Technicians must reach a fuse, a relay and a circuit board through the front of a stainless cabinet; this part closes that opening. Taking the opening's centre as datum, the opening is 260 mm wide and 225 high, with 10 mm corners. The panel round it is flat and has M4 threads at 138 mm to each side, at heights -110, 0 and +110. Push buttons begin 138 mm above the datum, the panel ends 143 mm below it, and its sides lie 166 mm away. The nearest device stands 18 mm behind the panel's face. Someone may knock the middle with 60 N. The front is wiped with water and alcohol, and hands pass along it all day. It comes off for repairs only. One per machine, 40 a year.

A flat lid is enough, because the panel supports it all round. It is laser cut from 1.2 mm brushed stainless 304, which needs no coating against the wiping.

At 290 x 255 mm it laps the opening by 15 mm on every side. That leaves room for the screws between the opening and the lid's edge, and stays 10 mm below the buttons. Six 4.5 mm holes match the M4 threads.

A 60 N knock in the middle bends the sheet inward by about 1.3 mm, far from the device at 18 mm, so it needs no folded rim.

The corners have a 6 mm radius, and the outer rim is broken by 0.25 mm, since hands run along it.

The model, in build123d:

```python
"""Hatch, modelled lying on its outside: z = 0 is the face that hands meet, y points up on the machine, and the origin is at the opening's centre."""

from build123d import *

CLEARANCE = {2: 2.4, 3: 3.4, 4: 4.5, 5: 5.5, 6: 6.6}
SKIN = 1.2
EDGE_BREAK = 0.25  # of the cut edges that a hand meets. The blank gets it on both faces from a flap wheel; only the outer face's is drawn
HATCH_W = 290
HATCH_L = 255
HATCH_SCREWS = [(y, v) for y in (-138, 138) for v in (-110, 0, 110)]
DOWN = (0, 0, -1)


def cut_edges(sheet, outward):
    """The rim and windows of a sheet's outer skin, which runs on through the bends from its largest face that looks outward. Round holes are left out."""
    skin, edges = [max((f for f in sheet.faces() if f.normal_at().dot(Vector(outward)) > 0.999), key=lambda f: f.area)], []
    for face in skin:
        for edge in face.edges().filter_by(lambda e: not e.is_closed):
            beyond = next(f for f in sheet.faces() if f != face and edge in f.edges())
            if beyond.normal_at(edge @ 0.5).dot(face.normal_at(edge @ 0.5)) < 0.999:
                edges.append(edge)
            elif beyond not in skin:
                skin.append(beyond)
    return edges


def clearance(m):
    Hole(CLEARANCE[m] / 2)


with BuildPart() as hatch:
    with BuildSketch():
        RectangleRounded(HATCH_W, HATCH_L, 6)
    extrude(amount=SKIN)
    with Locations(*HATCH_SCREWS):
        clearance(4)
    chamfer(cut_edges(hatch.part, DOWN), EDGE_BREAK)

result = hatch.part
```
